An omni wheel's row of rollers is held between two half discs. This is the visible half. Datum: wheel axis and the plane where the halves meet; z points away from the other half.

- Nine rollers, 19 across and 18 long, on bushes 19.2 long. Their 3 x 24 pins lie in the joint plane, tangent at radius 41.3, at 20° + 40°k. The tread circle is 101.6.
- Nine M2.5 pan-head screws at radius 40, between the rollers, close the halves.
- The other half has three holes, 3.15 across and 2 deep, at radius 27.5 (0, 120, 240°), and a moulding scar up to 0.5 high at the same radius, 30° before one of them.
- Three metal sleeves, 7 across, reach z = 2.0 at radius 18 (0, 120, 240°). M5 heads bear on them and mustn't touch this part. An M5 screw must not pass at 60, 180 or 300°.
- Hub spigot: 23.85.
- This half's share of peak traction: 26 N at the tread.
- 600 a year.

Nine pockets, pin grooves and locating pegs would be slow to mill, so the part is moulded in PA6-GF30, with 1° of draft. It is a disc 97 mm across and 3.5 mm thick.

The spokes decide the shape. Each pocket is 19.6 mm wide for the 19.2 mm bush, and its floor is 0.6 mm under the roller. With square corners the spoke would be 2.9 mm wide at its root. Corners of R3.5 leave a neck of 4.9 mm, which bends with 26 x 16 / (3.5 x 4.9² / 6) = 30 MPa if it takes the traction alone. Beyond the pins the pocket walls open by 22°, to give the bulging rubber room.

A recess 1.8 mm deep brings the surface round the sleeves down to z = 1.7, so the M5 heads stay 0.3 mm clear of the nylon. The sleeves pass through 7.3 mm holes; the three between are 4.5 mm and refuse an M5. Three 1.4 mm pegs clock the halves, and three shallow pockets clear the scar in any of the three positions.

CAD program (CadQuery, mm):

```python
"""Carrier face."""

import math
import cadquery as cq

WHEEL_R = 50.8
ROLLERS = 9
ROLLER_D = 19
ROLLER_AT = WHEEL_R - ROLLER_D / 2
PIN_D, PIN_L, PIN_PLAY = 3, 24, 0.6
CARRIER_D, CARRIER_T, CARRIER_ROOT = 97, 3.5, 1
POCKET_W, POCKET_AT, POCKET_R = 19.6, 31.2, 3.5  # the round corners leave each spoke a neck of 4.9, which bears the peak torque with under 30 MPa
FLARE_AT, FLARE = 43, 22  # beyond the pin the pocket's walls open by this angle: with the payload and the peak torque the bulging tread stays 0.7 off the spoke
RECESS_D, RECESS_DEEP = 50, 1.8
BOLT_PCD, SPARE_HOLE = 36, 4.5
SLEEVE_HOLE = 7.3
PEG_D = 3
PEG_H = 1.4
PEG_AT = 27.5
SCAR_ROOM, SCAR_POCKET_D, GATE_ANGLE = 0.6, 4, 30  # the halves close over their gates' scars: the face's is on a peg, the back's on the pegs' circle
SPOKE_SCREW_R, SPOKE_HOLE, SPOKE_HEAD, SPOKE_SINK = 40, 2.7, 5.3, 0.8
CARRIER_BORE, MOULD_DRAFT = 24, 1


def polar(angle, out):
    """A place in plan: so far out toward that angle."""
    return (out * math.cos(math.radians(angle)), out * math.sin(math.radians(angle)))


WHEEL_BOLTS, SPARE_HOLES = ([polar(start + 120 * k, BOLT_PCD / 2) for k in range(3)] for start in (0, 60))  # in line with spokes, and with rollers


def around(shape, out, count, start=0):
    """Copies of a shape, so far out and evenly spaced around the axis."""
    return (
        cq.Workplane("XY")
        .polarArray(out, start, 360, count)
        .eachpoint(lambda loc: shape.moved(loc))
    )


def roller_pocket():
    """The room for one roller, in plan: the bush bears on the straight part of each wall."""
    side, reach = POCKET_W / 2, polar(FLARE, ROLLER_D / 2)
    end_x, end_y = FLARE_AT + reach[0], side + reach[1]
    return (
        cq.Workplane("XY")
        .moveTo(POCKET_AT + POCKET_R, -side)
        .lineTo(FLARE_AT, -side)
        .lineTo(end_x, -end_y)
        .lineTo(end_x, end_y)
        .lineTo(FLARE_AT, side)
        .lineTo(POCKET_AT + POCKET_R, side)
        .tangentArcPoint((POCKET_AT, side - POCKET_R), relative=False)
        .lineTo(POCKET_AT, POCKET_R - side)
        .tangentArcPoint((POCKET_AT + POCKET_R, -side), relative=False)
        .close()
        .val()
    )


def carrier_disc():
    """What both halves of a roller carrier share; they meet at z = 0."""
    lean = math.tan(math.radians(MOULD_DRAFT))
    outline = roller_pocket()
    top = outline.offset2D(CARRIER_T * lean, "intersection")[0].moved(cq.Location((0, 0, CARRIER_T)))
    pocket = cq.Solid.makeLoft([outline, top], True)
    pin = cq.Workplane("XZ").cylinder(PIN_L + PIN_PLAY, PIN_D / 2).val()
    screw = cq.Solid.makeCone(SPOKE_HOLE / 2, SPOKE_HOLE / 2 + CARRIER_T * lean, CARRIER_T)
    return (
        cq.Workplane(obj=cq.Solid.makeCone(CARRIER_D / 2, CARRIER_D / 2 - CARRIER_T * lean, CARRIER_T))
        .faces(">Z")
        .edges()
        .chamfer(0.4)
        .cut(around(pocket, 0, ROLLERS, 180 / ROLLERS))
        .cut(around(pin, ROLLER_AT, ROLLERS, 180 / ROLLERS))
        .cut(around(screw, SPOKE_SCREW_R, ROLLERS))
    )


def carrier_holes(height, *sets):
    """The bore, and sets of three holes, each given by its diameter and places."""
    grow = height * math.tan(math.radians(0.75 * MOULD_DRAFT))
    holes = cq.Workplane(obj=cq.Solid.makeCone(CARRIER_BORE / 2, CARRIER_BORE / 2 + grow, height))
    for d, places in sets:
        hole = cq.Solid.makeCone(d / 2, d / 2 + grow, height)
        holes = holes.union(
            cq.Workplane("XY").pushPoints(places).eachpoint(lambda loc: hole.moved(loc))
        )
    return holes


def scar_pockets():
    """One of them takes the scar of the back's gate, in each of the three positions that the pegs allow."""
    pocket = cq.Solid.makeCone(SCAR_POCKET_D / 2, (SCAR_POCKET_D - SCAR_ROOM) / 2, SCAR_ROOM)
    return around(pocket, PEG_AT, 3, -GATE_ANGLE)


bolts = WHEEL_BOLTS
spares = SPARE_HOLES

recess = (
    cq.Workplane(
        obj=cq.Solid.makeCone(
            RECESS_D / 2 - 0.8, RECESS_D / 2, RECESS_DEEP, cq.Vector(0, 0, CARRIER_T - RECESS_DEEP)
        )
    )
    .faces("<Z")
    .edges()
    .fillet(CARRIER_ROOT)
)
screw_head = cq.Solid.makeCone(
    SPOKE_HEAD / 2 - 0.05, SPOKE_HEAD / 2, SPOKE_SINK, cq.Vector(0, 0, CARRIER_T - SPOKE_SINK)
)
peg = cq.Solid.makeCone(
    PEG_D / 2 - PEG_H * math.tan(math.radians(MOULD_DRAFT)), PEG_D / 2, PEG_H, cq.Vector(0, 0, -PEG_H)
)

face = (
    carrier_disc()
    .cut(recess)
    .cut(around(screw_head, SPOKE_SCREW_R, ROLLERS))
    .cut(carrier_holes(CARRIER_T, (SLEEVE_HOLE, bolts), (SPARE_HOLE, spares)))
    .cut(scar_pockets())
    .union(around(peg, PEG_AT, 3))
    .faces("<Z")
    .edges()
    .chamfer(0.3)
)

result = face
```
